This part houses the spring-loaded pin that holds a bait hopper shut, and carries it through the boat's deck wall.

Datum is the wall's wet face, x outward along the pin. The wall is 2.4 mm thick with a 10.2 mm hole; behind it lies a 6.5 mm block tapped M10x1. The hopper passes at x = 10.5, and a servo arm sweeps behind x = -14 within 5 mm of the pin's axis; its tip, 8.5 mm to one side, comes to x = -13.3.

The pin has a piston 6.6 mm across, carrying a 1 mm O-ring in a groove 5 mm in diameter. At rest the piston spans x = -0.5 to 3.5. Its 4.5 mm tail leaves at the back, behind a 5.2 mm shoulder at x = -7. It must stop after 4.6 mm of travel. A coil spring, 6.6 mm outside, needs 11.1 mm behind the piston. A plain bush, 6.88 mm outside and 3.5 mm long, guides the pin in front.

The hopper pulls sideways with 11 N. Rain and splash. 2,400 a year.

Everything it mates with is round, so I turn it from 13 mm brass bar and nickel it against the wet.

A 6.8 mm bore leaves (6.8 - 5) / 2 = 0.9 mm for the 1 mm ring, a squeeze of 10 percent: enough to seal with grease while a light spring still moves the pin. The same bore takes the bush with 0.08 mm of press. It ends at x = -11.6, which gives the spring its 11.1 mm and stops the shoulder after 4.6 mm. The floor is 2 mm thick with a 4.6 mm hole for the tail.

The head stands 7 mm out, to carry the bush close to the hopper while leaving 3.5 mm of air. Two flats, 11 mm across, take a spanner; a full collar of 3 mm remains against the wall. The M10x1 thread has a relief under the head so that it seats. Being round inside, the guide may stop at any angle.

CAD program (build123d, mm):

```python
"""Latch guide."""

from build123d import *

SIDES = (1, -1)  # one flat on each side of the axis
GUIDE_D, GUIDE_HEAD, GUIDE_FLATS, GUIDE_COLLAR, GUIDE_THREAD, GUIDE_BORE, GUIDE_DEEP, GUIDE_END = 13, 7, 11, 3, 10, 6.8, 11.6, 13.6
TAIL_D = 4.5


def turned(outline, axis=Axis.Z):
    """A solid of revolution from (radius, height) corners, about z or about x."""
    with BuildPart() as piece:
        with BuildSketch(Plane.XZ):
            Polygon(*(outline if axis == Axis.Z else [(h, r) for r, h in outline]), align=None)
        revolve(axis=axis)
    return piece.part


head, thread, bore, hole = GUIDE_D / 2, GUIDE_THREAD / 2, GUIDE_BORE / 2, TAIL_D / 2 + 0.05
with BuildPart() as guide:  # M10x1, with a relief under the head; it is round inside, and may stop at any angle
    add(turned([(bore + 0.3, GUIDE_HEAD), (head - 0.5, GUIDE_HEAD), (head, GUIDE_HEAD - 0.5), (head, 0), (thread - 0.7, 0), (thread - 0.7, -2), (thread, -2), (thread, 0.7 - GUIDE_END),
                (thread - 0.7, -GUIDE_END), (hole, -GUIDE_END), (hole, -GUIDE_DEEP), (bore, -GUIDE_DEEP), (bore, GUIDE_HEAD - 0.3)], Axis.X))
    with Locations(*[(GUIDE_COLLAR, s * (GUIDE_FLATS + GUIDE_D) / 2) for s in SIDES]):  # flats for a spanner
        Box(GUIDE_HEAD, GUIDE_D, GUIDE_D, align=(Align.MIN, Align.CENTER, Align.CENTER), mode=Mode.SUBTRACT)

result = guide.part
```
